- Job: hold the roots of a quadcopter's four separate arms down on the plate beneath them, and tie them to each other.
- Datum: craft centre, x fore and aft, y across.
- Arms: 11.4 mm wide, flat tops in one plane, running outward at 49 degrees to the x axis.
- M3 screws come up through the arms at (±15.25, ±15.25) and at 42 mm from the centre on each arm's centre line. Their nuts, 5.5 mm across flats, stand on this part.
- Pillars of 5 mm diameter pass it at (±26, ±13).
- Load: 13 N upward on each arm, 120 mm from the centre, with a tilting couple of 0.25 N m. Together they make 75 N at each outer screw.
- Dry outdoor use; every gram counts, and so does price.
- 2,000 a year.

The part has to reach eight screws and otherwise stay out of the way, so it is an X whose legs lie on the arms. I rout it from 2 mm phenolic laminate: cheap sheet, no tooling, and light. Under an outer nut 75 N spreads over about 15 mm², or 5 MPa, which the sheet bears easily.

The legs are as wide as the arms, 11.4 mm, taper over their last 7 mm and end 46 mm out, 4 mm beyond the outer screw's centre. The bays between them are rounded, 20 mm at the sides and 33 mm at front and rear. The larger radius passes the pillars with 2 mm to spare and leaves no sharp corner where the legs meet.

A square window in the middle and a 10 x 3 mm slot in each leg save mass. Each slot leaves over 3 mm of sheet to the screw holes on either side. The holes are 3.2 mm for M3.

CAD program (CadQuery, mm):

```python
"""Clamp plate."""

import math
import cadquery as cq

ARM_ANGLE = 49  # between an arm and the centre line
PLATE_T = 2
STACK = 30.5  # flight stack pattern, M3
M3_CLEAR = 3.2
ROOT_HALF = 5.7
ARM_BOLT_R = 42
LEG_END = 46


def outline(corners):
    """A closed outline through corners (x, y, radius), each rounded by its radius."""
    points = [cq.Vector(c[0], c[1]) for c in corners]
    sketch = cq.Workplane("XY")
    for k, (point, corner) in enumerate(zip(points, corners)):
        radius = corner[2]
        back, on = (points[k - 1] - point).normalized(), (points[(k + 1) % len(points)] - point).normalized()
        half = back.getAngle(on) / 2
        start = point + back * (radius / math.tan(half))
        middle = point + (back + on).normalized() * (radius * (1 / math.sin(half) - 1))
        end = point + on * (radius / math.tan(half))
        sketch = sketch.lineTo(start.x, start.y) if k else sketch.moveTo(start.x, start.y)
        sketch = sketch.threePointArc((middle.x, middle.y), (end.x, end.y))
    return sketch.close()


def flipped(corners, x=1, y=1):
    return [(x * c[0], y * c[1], *c[2:]) for c in corners]


def both_sides(half):
    """Corners of one side, front to rear, followed by their mirror images."""
    return half + flipped([c for c in half[::-1] if c[1]], y=-1)


def four_sides(quarter):
    """Corners of the rear right quarter, from the y axis to the x axis, mirrored all round."""
    return both_sides(flipped([c for c in quarter[::-1] if c[0]], x=-1) + quarter)


def pairs(*posts):
    return [(x, side * y) for x, y in posts for side in (1, -1)]


def turned(x, y, angle):
    c, s = math.cos(math.radians(angle)), math.sin(math.radians(angle))
    return x * c - y * s, x * s + y * c


def on_arm(along, across, *rest):
    """A place on the rear right arm, in the craft's coordinates."""
    return (*turned(along, across, ARM_ANGLE), *rest)


STACK_POSTS = pairs((STACK / 2, STACK / 2), (-STACK / 2, STACK / 2))
ARM_BOLTS = pairs(on_arm(ARM_BOLT_R, 0), *flipped([on_arm(ARM_BOLT_R, 0)], x=-1))
SIDE_BAY = (0, ROOT_HALF / math.cos(math.radians(ARM_ANGLE)), 20)  # the sweep between two arms of one side
LEG = [on_arm(LEG_END - 7, ROOT_HALF, 6), on_arm(LEG_END, 2.4, 3), on_arm(LEG_END, -2.4, 3), on_arm(LEG_END - 7, -ROOT_HALF, 6)]

end_bay = (ROOT_HALF / math.sin(math.radians(ARM_ANGLE)), 0, 33)
plate = outline(four_sides([SIDE_BAY, *LEG, end_bay])).extrude(PLATE_T)
plate = plate.cut(outline(four_sides([(0, 10, 2), (10, 0, 2)])).extrude(PLATE_T))
for angle in (ARM_ANGLE, 180 - ARM_ANGLE, 180 + ARM_ANGLE, -ARM_ANGLE):
    plate = plate.cut(cq.Workplane("XY").center(*turned(32, 0, angle)).slot2D(10, 3, angle).extrude(PLATE_T))
plate = plate.cut(
    cq.Workplane("XY").pushPoints(STACK_POSTS + ARM_BOLTS).circle(M3_CLEAR / 2).extrude(PLATE_T)
)

result = plate
```
